- Guides a sprung drive wheel of a household robot up and down; two posts share one wheel.
- Datum: the chassis plate's top, z = 0. The deck's underside is at z = 133. Both plates are 5 mm thick, with a 5.5 mm hole on the post's axis, countersunk in the deck.
- The wheel's carrier is 40 mm high and slides on two lined bushes of 12 mm bore, 15 mm long, one at each end of its height. At rest it spans z = 12 to 52. It may drop 12 mm on to the chassis and must be stopped after rising 20 mm.
- A coil spring, 18 mm inside, stands round the post between carrier and deck and must not buckle.
- Worst load: a tilting couple of 13 N·m from the carrier.
- Indoors, with dust and the odd wet floor. 120 a year.

The carrier needs a smooth, hard-wearing track and a stop, and the spring needs a core. One turned post does all three.

The lower 72 mm is 11.95 mm in diameter, which leaves 0.05 mm of play in the bushes. That length is the 12 mm drop, the 40 mm carrier and the 20 mm rise, so the step at its end is the upper stop. Above it the post is 16 mm thick and fills the spring's 18 mm bore with 1 mm to spare all round.

The 13 N·m couple on the thin part gives at most 13,000 / 162 = 80 MPa, even counting the screw hole, which is low for stainless steel. I use 303 because it turns well and doesn't rust under the bushes. Aluminium would carry the load but wear sooner.

Both ends are tapped M5, 14 mm deep, so a screw through each plate clamps the post. The ends that enter the bushes and meet the deck have 0.5 mm chamfers.

The part in build123d (millimetres):

```python
"""Guide post. A wheel block slides on its thin part, between the chassis and the shoulder; the thick part guides the spring."""

from typing import NamedTuple
from build123d import *

PITCH = {2: 0.4, 2.5: 0.45, 3: 0.5, 4: 0.7, 5: 0.8, 6: 1, 8: 1, 10: 1.5, 12: 1}
LEAD_IN = 0.5  # chamfer at each end of the post
UP = (0, 0, 1)
DOWN = (0, 0, -1)
CHASSIS_Z = 65
PLATE_T = 5
FLOOR_Z = CHASSIS_Z + PLATE_T
WHEEL_DROP = 12
WHEEL_RISE = 20
WHEEL_BLOCK_H = 40
GUIDE_D = 12
GUIDE_PLAY = 0.05
DECK_TOP = 208
POST_D = 16
POST_L = DECK_TOP - PLATE_T - FLOOR_Z


class Bore(NamedTuple):
    """A drilled hole. With m it has a thread of that size, as deep as tapped says; sink is a countersink's diameter."""
    at: tuple
    along: tuple
    d: float
    depth: float
    m: float = 0
    tapped: float = 0
    sink: float = 0
    reamed: bool = False
    flat: bool = False


def tapped(at, along, m, depth, through=False):
    return Bore(at, along, round(m - PITCH[m], 2), depth if through else depth + 3 * PITCH[m], m, depth)


def spin(profile, at=Location(), mode=Mode.ADD):
    """Revolves a profile of (radius, z) into the part that is being built."""
    with BuildSketch(Plane.XZ) as half:
        Polygon(*profile, align=None)
    add(at * Solid.revolve(half.sketch.face(), 360, Axis.Z), mode=mode)


def drill(holes):
    tools = []
    for h in holes:
        mouth = (h.m or h.d) / 2
        side = [(h.sink / 2, 0), (mouth, h.sink / 2 - mouth)] if h.sink else [(mouth, 0)]
        if h.m and h.tapped < h.depth:
            side += [(mouth, h.tapped), (h.d / 2, h.tapped)]
        side.append((side[-1][0], h.depth))
        outline = Wire.make_polygon([(r, 0, z) for r, z in [(0, 0), *side, (0, h.depth)]])
        tools.append(Plane(h.at, z_dir=h.along).location * Solid.revolve(Face(outline), 360, Axis.Z))
    add(tools, mode=Mode.SUBTRACT)


def post_holes(length):
    return [tapped((0, 0, 0), UP, 5, 14), tapped((0, 0, length), DOWN, 5, 14)]


GUIDE_L = WHEEL_DROP + WHEEL_BLOCK_H + WHEEL_RISE

r, guide = POST_D / 2, (GUIDE_D - GUIDE_PLAY) / 2
with BuildPart() as part:
    spin([(0, 0), (guide - LEAD_IN, 0), (guide, LEAD_IN), (guide, GUIDE_L), (r, GUIDE_L), (r, POST_L - LEAD_IN), (r - LEAD_IN, POST_L), (0, POST_L)])
    drill(post_holes(POST_L))

result = part.part
```
